Design the front end of a drone's boom. It closes the tube and backs the lift motor that stands on top.

The datum is the tube's end, on its axis.
- Tube: 76 mm outside, 73 mm bore.
- Motor axis: square to the tube's, 65 mm inside the tube. It leans 4° outboard, and this part is bonded in turned with it; "above", "below" and "top" here follow the motor's axis.
- Four M4 motor screws on a 40 mm square enter from below, in 8 mm sleeves that end 18 mm above the tube's axis.
- Under the sleeves lie two metal strips, 56 × 12 × 3 mm, along the tube and 40 mm apart. They pull up on this part.
- The motor's pedestal has eight 2.2 mm tapping screws, 12 and 46 mm fore and aft of the motor axis, at 61° and 36° from the top on both sides.
- Lift 215 N, torque 8 N m.
- A motor controller inside the boom needs air from the front.
- 120 a year.

A 1.5 mm tube wall can't take a motor's pull at four points. The part therefore carries a solid pad, 56 mm long, that fills the tube from 18 mm above the axis up to the wall. The strips bear on its flat underside: 215 N over about 1,130 mm² is under 0.2 MPa.

The pad is part of a plug that reaches 117 mm into the tube. It is 72.8 mm across, which leaves a 0.1 mm bond line, and is otherwise a 2 mm sleeve. Small bosses give all eight of the pedestal's screws something to bite.

Four 8.2 mm holes pass from top to bottom. Above they take the sleeves; below they let the screws in.

The cap is a hollow half-ellipsoid, 42 mm long, with two slots of 18 × 4 mm for the controller's air. Printing in nylon powder makes pad, plug and hollow cap in one piece without a mould.

CAD program (CadQuery, mm):

```python
"""Boom nose. Cap of the boom; its plug backs the front motor. The origin is at the tube's end."""

import cadquery as cq

GLUE = 0.1  # bond line
FIT = 0.2
PILOT = 1.7
BOOM_D = 76
BOOM_WALL = 1.5
BOOM_FRONT = 620
BOOM_NOSE = 42
BOOM_R = BOOM_D / 2
BOOM_PLUG_R = BOOM_D / 2 - BOOM_WALL - GLUE
ROTOR_X = (555, -820)
PEDESTAL_SKIRT = 39.7
PEDESTAL_SCREWS = ((-46, 36), (-12, 61), (12, 61), (46, 36))  # x, and degrees from the top
MOTOR_BOLTS, MOTOR_PAD_Z, SLEEVE_D, BACKING = 40, 18, 8, (56, 12, 3)  # four M4 on a square, which clamp metal only


def around(x, degrees, radius):
    """A place on the boom, that far round from the top toward +y."""
    return (
        cq.Location((x, 0, 0))
        * cq.Location((0, 0, 0), (1, 0, 0), -degrees)
        * cq.Location((0, 0, radius))
    )


def dome(length, radius):
    """Half an ellipsoid on the tube's end."""
    return (
        cq.Workplane("XY")
        .moveTo(length, 0)
        .ellipseArc(length, radius, 0, 90)
        .lineTo(0, 0)
        .close()
        .revolve(360, (0, 0, 0), (1, 0, 0))
    )


motor = ROTOR_X[0] - BOOM_FRONT
PEDESTAL_SCREW_PLACES = [
    around(motor + x, side * degrees, PEDESTAL_SKIRT) for x, degrees in PEDESTAL_SCREWS for side in (1, -1)
]

part = cq.Workplane("YZ").circle(BOOM_PLUG_R).circle(BOOM_PLUG_R - 2).extrude(motor - 52)

# Backs the tube's wall under a motor
pad = cq.Workplane("XY", origin=(motor, 0, MOTOR_PAD_Z)).box(
    BACKING[0], BOOM_D, BOOM_R - MOTOR_PAD_Z, centered=(True, True, False)
)
part = part.union(pad)
for place in PEDESTAL_SCREW_PLACES:
    boss = cq.Workplane(cq.Plane(place)).workplane(offset=-1).circle(3).extrude(-6.5)
    part = part.union(boss)
part = part.intersect(cq.Workplane("YZ").circle(BOOM_PLUG_R).extrude(-200))

nose = dome(BOOM_NOSE, BOOM_R).cut(dome(BOOM_NOSE - 2, BOOM_PLUG_R - 2))
part = part.union(nose)

for side in (1, -1):  # air slots for the controller
    slot = cq.Workplane(cq.Plane(around(16, side * 50, 20))).slot2D(18, 4).extrude(30)
    part = part.cut(slot)

sleeves = (
    cq.Workplane("XY", origin=(motor, 0, -BOOM_R))
    .rarray(MOTOR_BOLTS, MOTOR_BOLTS, 2, 2)
    .circle((SLEEVE_D + FIT) / 2)
    .extrude(BOOM_D)
)
part = part.cut(sleeves)  # the lower ones let the screws in
for place in PEDESTAL_SCREW_PLACES:
    part = part.cut(cq.Workplane(cq.Plane(place)).circle(PILOT / 2).extrude(-8))

result = part
```
